Design the removable cover of a small engine's air cleaner. It stands upright; take the middle of the base's rim as datum, x to the right and y up, seen from outside.

The base's rim measures 85.4 x 133.4 mm with 12.7 mm corners. Two posts with M5 threads end level with it, at (18, -52) and (0, 52). M5 wing bolts go through the lid into them. A foam element 12 mm thick fills the base up to the rim, and the lid must keep it pressed down. The carburettor behind has a 16 mm bore, which must not be starved.

On the left a frame tube stands 57.5 mm from the centre, and in a jolt the engine swings the cleaner up to 11.5 mm toward it. The user opens it by hand in dusty places and must not be able to fit it upside down. Petrol vapour and oil are present. 50,000 a year.

A shallow cap that drops over the rim is enough: 90 x 138 mm outside, 22 mm deep, with 2 mm walls. It laps the rim by 3 mm with 0.3 mm of play, and its 45 mm half-width leaves 1 mm to the frame tube at full swing. Polypropylene stands petrol vapour and oil mist and is cheap to mould.

Air enters by three openings in the bottom edge, so dust and drips fall away from them. Above the lap they leave about 3 x 12.5 x 9 = 340 mm², against 201 mm² in the carburettor.

Two hollow bosses land on the base's posts, so the wing bolts clamp plastic on plastic and can't bow the lid. Their unequal positions let it fit only with the openings down. A scoop in the face sinks the upper bolt by 6 mm.

Four ribs, 1.3 mm thick, reach the lid's edge and press 3 mm into the foam. The walls have 1.5 degrees of draft, and the mould's core forms the air openings without a slide.

The model, in FreeCAD:

```python
"""Air cleaner lid. x and y run as in the brief; z points outward from the lid's open edge, so the base's rim lies at z = 3."""

import math

import FreeCAD as App
import Part
from FreeCAD import Vector

CLEAR = {3: 3.4, 4: 4.5, 5: 5.5, 6: 6.6, 8: 9}
CLEANER_W = 90
CLEANER_H = 138
CLEANER_R = 15
CLEANER_WALL = 2
LID_DEPTH = 22
LID_LAP = 3
THUMB_X = 18
THUMB_Y = 52
THUMB_SINK = 6

X_AXIS = Vector(1, 0, 0)
Z_AXIS = Vector(0, 0, 1)


def bar(length, width, height, narrowing):
    """A centred bar whose two ends lean inward by the narrowing."""
    x, y = length / 2, width / 2
    profile = Part.makePolygon([
        Vector(-x, y, 0),
        Vector(x, y, 0),
        Vector(x - narrowing, y, height),
        Vector(-x + narrowing, y, height),
        Vector(-x, y, 0),
    ])
    return Part.Face(profile).extrude(Vector(0, -width, 0))


def slab(size, z0, z1, draft):
    """A rounded rectangle (length, width, corner), or a disc, from z0 to z1, narrowing by its draft."""
    height = abs(z1 - z0)
    narrowing = height * math.tan(math.radians(draft))
    if isinstance(size, (int, float)):
        body = Part.makeCone(size / 2, size / 2 - narrowing, height)
    else:
        length, width, corner = size
        x, y = length / 2 - corner, width / 2 - corner
        quarter = Part.makeCone(corner, corner - narrowing, height, Vector(), Z_AXIS, 90)
        parts = [bar(width, 2 * x, height, narrowing).rotated(Vector(), Z_AXIS, 90)]
        for angle, cx, cy in ((0, x, y), (90, -x, y), (180, -x, -y), (270, x, -y)):
            parts.append(quarter.rotated(Vector(), Z_AXIS, angle).translated(Vector(cx, cy, 0)))
        body = bar(length, 2 * y, height, narrowing).fuse(parts).removeSplitter()
    if z1 < z0:
        body = body.rotated(Vector(), X_AXIS, 180)
    return body.translated(Vector(0, 0, z0))


def inset(size, by):
    return size[0] - 2 * by, size[1] - 2 * by, size[2] - by


CLEANER = (CLEANER_W, CLEANER_H, CLEANER_R)
THUMBS = [(THUMB_X, -THUMB_Y), (0, THUMB_Y)]  # the lower one stands aside, so that the lid fits only with its inlets down


def cleaner_lid_form(skin):
    # scoop for the upper thumb bolt
    scoop = slab(inset((30, 58, 14), -skin), LID_DEPTH + 1, LID_DEPTH - THUMB_SINK - skin, 15)
    top = LID_DEPTH - skin
    form = slab(inset(CLEANER, skin), 0, top, 1.5)
    rim = [edge for edge in form.Edges if edge.CenterOfMass.z > top - 0.01]
    return form.makeFillet(8 - skin, rim).cut(scoop.translated(Vector(0, THUMB_Y + 14, 0)))


result = cleaner_lid_form(0).cut(cleaner_lid_form(CLEANER_WALL))

for (x, y), top in zip(THUMBS, (LID_DEPTH, LID_DEPTH - THUMB_SINK)):
    result = result.fuse(slab(9.5, top - 1, LID_LAP, 0.5).translated(Vector(x, y, 0)))
    result = result.cut(slab(CLEAR[5] + 0.3, LID_LAP, top, 0.5).translated(Vector(x, y, 0)))

# ribs that press the foam
rib = slab((1.3, 66, 0.6), LID_DEPTH - 1, 0, 0.5)
result = result.fuse([rib.translated(Vector(17 * (i - 1.5), -6, 0)) for i in range(4)])

# air inlets
inlet = slab((13, 10, 1), 0, 12, 2)
result = result.cut([inlet.translated(Vector(18 * (i - 1), -CLEANER_H / 2, 0)) for i in range(3)])

result = result.removeSplitter()
Part.show(result)
```
